A toy spider has a short feeler on each side of its fangs. This is the left one. It doesn't move, but it is the foremost point of a 69 g toy that falls off walls.

Datum: centre of its seat on the head, 17.3 mm above the running surface.

- Seat: flat ledge with a round cup standing on it, 3.8 mm bore and 2.2 mm deep, centred 0.7 mm outboard and 0.3 mm forward. The cup is 5.4 mm wide outside and runs back into the head. A 2.0 mm hole goes through the 1.2 mm floor.
- Behind it is the head: a dome 64 mm wide, 60.4 mm long and 33 mm high, its base centred 18.6 mm inboard, 23.2 mm behind and 14.3 mm below.
- The fangs begin 7.3 mm inboard.
- It should arch forward about 30 mm, end in a foot clear of the running surface, and look furry.
- The head is damaged from about 12 N nose-on at the toe; the feeler should give first.
- 100,000 a year.

The feeler has to bend before the head breaks, so it is moulded in PA6 with a 0.7 mm wall and then flocked. That alone leaves it too strong. Without a notch, the open section at the top of the arch has a modulus of about 7 mm³ and a push at the toe has an 18 mm lever, so at the 45 MPa of moist PA6 it yields only at 45 × 7 / 18 = 17.5 N nose-on, and the head is damaged from 12 N. So both side walls have a notch 9 mm forward of the datum, 2 mm wide and open below, that leaves only the top 2 mm of the arch. The notch's top slopes with the arch, which keeps those 2 mm even, and its sides are upright, so the core still pulls straight down. I estimate that the feeler folds there at about 6 N, half of what the head takes (plastic modulus 2.5 mm³, lever 19 mm); a drop test must confirm that.

It is an arch, open from below, so that it comes off a plain core and stays light. It reaches 31 mm forward, rises about 11 mm above the seat, and ends with the toe's rim 7 mm clear of the running surface. At 9.5 mm its widest part leaves over 2 mm to the fangs.

A 3.6 mm boss enters the 3.8 mm cup and leaves 0.1 mm all round for glue. Its 1.4 mm pilot, 6.6 mm deep, takes a 1.7 mm screw from below, so the joint doesn't rest on glue alone. The root is cut to the head's dome with a 0.05 mm gap, which gives the glue a second face.

The model, in CadQuery:

```python
"""Left palp."""

import math
import cadquery as cq

WALL = 0.7
DRAFT = 0.6  # degrees, on ribs, bosses and walls
PILOT_D = 1.4
BOSS_D = 3.6
EQUATOR_Z = 3
EVEN = 0.1  # a dome is fuller inside by so much of its wall, which keeps the skin even round the shoulder
HEAD_AT = (0, -32)
HEAD_ACROSS, HEAD_ALONG, HEAD_HIGH, HEAD_FULL = 32, 30.2, 33, 0.64
SECTION = ((-1, 0), (-0.9, 0.9), (-0.68, 1.15), (0.68, 1.15), (0.9, 0.9), (1, 0))  # of every limb, in half widths and depths
FOOT = ((0.45, 1.05, 1), (0.8, 1.05, 1.1), (1, 0.55, 0.9), (1, 0.12, 0.15))  # from heel to toe: how far, how deep, how wide
GLUE_GAP = 0.05
PALP_HEADING = -92
PALP_RIM = [(3.5, 6.7), (12.9, 3.6), (17.2, -10), (31, -10.3)]  # out and up
PALP_DEPTHS = (4.7, 4.8, 5.6, 5, 5.7, 5.1, 4.7, 4.6)
PALP_WIDTHS = (9.2, 9.5, 9.4, 7.8)
PALP_BENDS = (2.5, 3.5)
PALP_AT = (18.6, -55.2, 17.3)  # on its ledge in the shell
PALP_SCREW = (0.7, -0.3)
PALP_PILOT = 6.6
PALP_NOTCH = [(7.94, 3), (10.06, 3), (10, 7.7), (8, 8.4)]  # out and up, with draft; it leaves the top 2 mm of the arch
LOFT_STEPS = 20


def boss(at, length, d):
    """A drafted round that grows down to z = 0, where it has the diameter d."""
    wide = d / 2 + length * math.tan(math.radians(DRAFT))
    return cq.Workplane(obj=cq.Solid.makeCone(d / 2, wide, length, cq.Vector(*at, 0), cq.Vector(0, 0, 1)))


def pilot(at, depth):
    """A screw's pilot hole with its lead-in, up from a boss's end at z = 0."""
    r, lead = PILOT_D / 2, 0.25
    return (
        cq.Workplane("XZ")
        .polyline([(0, 0), (r + lead, 0), (r, lead), (r - depth * math.tan(math.radians(DRAFT)), depth), (0, depth)])
        .close()
        .revolve(360, (0, 0, 0), (0, 1, 0))
        .translate((*at, 0))
    )


def head_dome(wall=0.0):
    half, high, full = HEAD_ACROSS - wall, HEAD_HIGH - wall, HEAD_FULL + EVEN * wall / HEAD_HIGH
    part = (
        cq.Workplane("XZ")
        .bezier([(half, 0), (0.98 * half, full * high), (full * half, high), (0, high)])
        .lineTo(0, 0)
        .close()
        .revolve(360, (0, 0, 0), (0, 1, 0))
    )
    stretch = (HEAD_ALONG - wall) / half
    matrix = cq.Matrix([[0, -1, 0, HEAD_AT[0]], [stretch, 0, 0, HEAD_AT[1]], [0, 0, 1, EQUATOR_Z]])
    return cq.Workplane(obj=part.val().transformGeometry(matrix))


def square_to(a, b):
    """The way that points up and out of a limb, between two corners of its rim."""
    way = (b - a).normalized()
    return cq.Vector(-way.y, way.x)


def mitre(corner, n1, depth1, n2, depth2):
    """Where the crests of two stretches meet over a corner of the rim."""
    across = n1.x * n2.y - n1.y * n2.x
    return corner + cq.Vector((depth1 * n2.y - depth2 * n1.y) / across, (depth2 * n1.x - depth1 * n2.x) / across)


def bend(end, start, corner, knee):
    """Control points of the curve that runs straight from a limb's root or heel, and round a corner to the knee."""
    return [end, start, corner, corner + (knee - corner) * 0.35, knee]


def between(u, stations, values):
    k = min(max(sum(s <= u for s in stations), 1), len(stations) - 1)
    return values[k - 1] + (values[k] - values[k - 1]) * (u - stations[k - 1]) / (stations[k] - stations[k - 1])


def rim_line():
    """The rim seen from the side: root, start of the first bend, its corner, knee, second corner, end of that bend, heel, toe."""
    root = cq.Vector(0, 0)
    first, second, heel, toe = (cq.Vector(out, up) for out, up in PALP_RIM)
    start = first + (root - first).normalized() * PALP_BENDS[0]
    end = second + (heel - second).normalized() * PALP_BENDS[1]
    return root, start, first, (first + second) * 0.5, second, end, heel, toe


def outline(points):
    """A limb's closed section: the arch over its control points, and a straight belly."""
    return cq.Wire.assembleEdges([cq.Edge.makeBezier(points), cq.Edge.makeLine(points[-1], points[0])])


def stretch_of_limb(rows):
    """A loft whose sections glide along the Bezier curves that the rows of control points span."""
    n = len(rows) - 1
    wires = []
    for step in range(LOFT_STEPS + 1):
        t = step / LOFT_STEPS
        weights = [math.comb(n, j) * t**j * (1 - t) ** (n - j) for j in range(n + 1)]
        points = []
        for column in zip(*rows):
            p = cq.Vector(0, 0, 0)
            for control, weight in zip(column, weights):
                p = p + control * weight
            points.append(p)
        wires.append(outline(points))
    return cq.Solid.makeLoft(wires)


def limb_body(wall=0.0):
    """Thigh, shin and foot of the palp, carried on a little past the rim; with a wall, the room inside."""
    root, start, first, knee, second, end, heel, toe = rim_line()
    t = [depth - wall for depth in PALP_DEPTHS]
    thigh_n, knee_n, shin_n, foot_n = square_to(root, first), square_to(first, second), square_to(second, heel), square_to(heel, toe)
    hip = mitre(root, cq.Vector(0, 1), 0, thigh_n, t[0])
    ankle, crown = mitre(heel, foot_n, t[7], shin_n, t[6]), knee + knee_n * t[3]
    stations = [-15, 0, *(corner[0] for corner in PALP_RIM)]
    widths = [width - 2 * wall for width in (PALP_WIDTHS[0], PALP_WIDTHS[0], *PALP_WIDTHS)]
    past = 0.8 if wall else 0.4

    def section(rim, crest, narrow=1.0):
        points = []
        for side, rise in SECTION:
            p = rim + (crest - rim) * rise - (crest - rim).normalized() * (past if rise == 0 else 0)
            points.append(cq.Vector(p.x, side * narrow * between(p.x, stations, widths) / 2, p.y))
        return points

    thigh_crest = bend(hip, start + thigh_n * t[1], mitre(first, thigh_n, t[1], knee_n, t[2]), crown)
    thigh = [section(*pair) for pair in zip(bend(root, start, first, knee), thigh_crest)]
    shin_crest = bend(ankle, end + shin_n * t[5], mitre(second, shin_n, t[5], knee_n, t[4]), crown)
    shin = [section(*pair) for pair in zip(bend(heel, end, second, knee), shin_crest)]
    sole = toe - heel - (toe - heel).normalized() * (1.2 * wall)
    foot = [shin[0], *(section(heel + sole * far, heel + sole * far + foot_n * (t[7] * deep), wide) for far, deep, wide in FOOT)]
    # the thigh runs on down a little past the rim
    sleeve = cq.Solid.extrudeLinear(outline(thigh[0]), [], cq.Vector(0, 0, -past))
    body = stretch_of_limb(thigh).fuse(stretch_of_limb(shin), stretch_of_limb(foot), sleeve, tol=1e-5)
    return cq.Workplane(obj=body).rotate((0, 0, 0), (0, 0, 1), PALP_HEADING)


def limb_below():
    """All that lies under the palp's rim."""
    root, start, first, knee, second, end, heel, toe = rim_line()
    beyond = toe + (toe - heel).normalized() * 80
    return (
        cq.Workplane("XZ")
        .bezier([(p.x, p.y) for p in bend(root, start, first, knee)])
        .bezier([(p.x, p.y) for p in reversed(bend(heel, end, second, knee))])
        .lineTo(beyond.x, beyond.y)
        .lineTo(beyond.x, -60)
        .lineTo(-80, -60)
        .lineTo(-80, 0)
        .close()
        .extrude(100, both=True)
        .rotate((0, 0, 0), (0, 0, 1), PALP_HEADING)
    )


def limb_seat():
    """The screw boss that stands inside the palp's root"""
    inside = limb_body(WALL / 2).union(limb_below(), clean=False)
    return boss(PALP_SCREW, 12, BOSS_D).intersect(inside).cut(pilot(PALP_SCREW, PALP_PILOT))


def palp_notch():
    """It opens both side walls of a palp from below, so that in a fall the arch folds there before the head breaks"""
    return (
        cq.Workplane("XZ")
        .polyline(PALP_NOTCH)
        .close()
        .extrude(10, both=True)
        .rotate((0, 0, 0), (0, 0, 1), PALP_HEADING)
    )


def make_palp():
    saddle = head_dome(-GLUE_GAP).translate(tuple(-c for c in PALP_AT))
    return (
        limb_body()
        .cut(limb_below())
        .cut(limb_body(WALL))
        .union(limb_seat())
        .cut(saddle)
        .cut(palp_notch())
    )


result = make_palp()
```
